Open-ended toothed belts drive a small gantry. At each driven part, both ends of a belt meet and must be gripped on their toothed side.

- Belt: HTD 3M, 15 mm wide, with teeth at 3 mm pitch, about 1.15 mm high and 1.7 mm wide.
- Worst pull: 160 N, in either direction.
- Two kinds of backing block are in use. One sends four M3 screws toward the clamp on a 36 x 20.6 mm pattern, and the clamp must take their threads. The other has its threads behind it, and needs four M3 screws to pass through the clamp on a 56 x 20.6 mm pattern. Both patterns share one centre.
- In the tightest place, the returning strand leaves 21 mm behind the gripped one.
- One part for both, 900 a year.

Friction alone would let a belt creep under reversing loads, so the clamp has tooth grooves. It is a milled 6061-T6 plate, 68 x 26 x 6 mm, with 22 grooves at 3 mm pitch. That gives each belt end 11 teeth, and at 160 N each tooth carries about 15 N.

The grooves are 1.9 mm wide and 1.3 mm deep. The teeth drop in freely, and the plate presses on the belt's lands and not on the tooth tips.

Both screw patterns are in every plate: four M3 threads at 36 mm and four 3.4 mm clearance holes at 56 mm. The 20.6 mm across keeps even the larger holes 1.1 mm clear of the belt's edges. A thickness of 6 mm leaves 4.7 mm of full M3 thread below the grooves, and 15 mm to the returning strand.

CAD program (CadQuery, mm):

```python
"""Belt clamp."""

import cadquery as cq

CLEAR = {2: 2.4, 3: 3.4, 4: 4.5, 5: 5.5, 6: 6.6, 8: 9}
BELT_PITCH = 3
CLAMP_L = 68
CLAMP_W = 26
CLAMP_T = 6
GROOVE_W = 1.9
GROOVE_H = 1.3
CLAMP_HOLES = (56, 20.6)
CLAMP_TAPS = (36, 20.6)

clamp = (
    cq.Workplane("XY")
    .rect(CLAMP_L, CLAMP_W)
    .extrude(-CLAMP_T)
    .rarray(BELT_PITCH, 1, 22, 1)
    .rect(GROOVE_W, CLAMP_W)
    .cutBlind(-GROOVE_H)
    .rarray(*CLAMP_TAPS, 2, 2)
    .hole(3)
    .rarray(*CLAMP_HOLES, 2, 2)
    .hole(CLEAR[3])
)

result = clamp
```
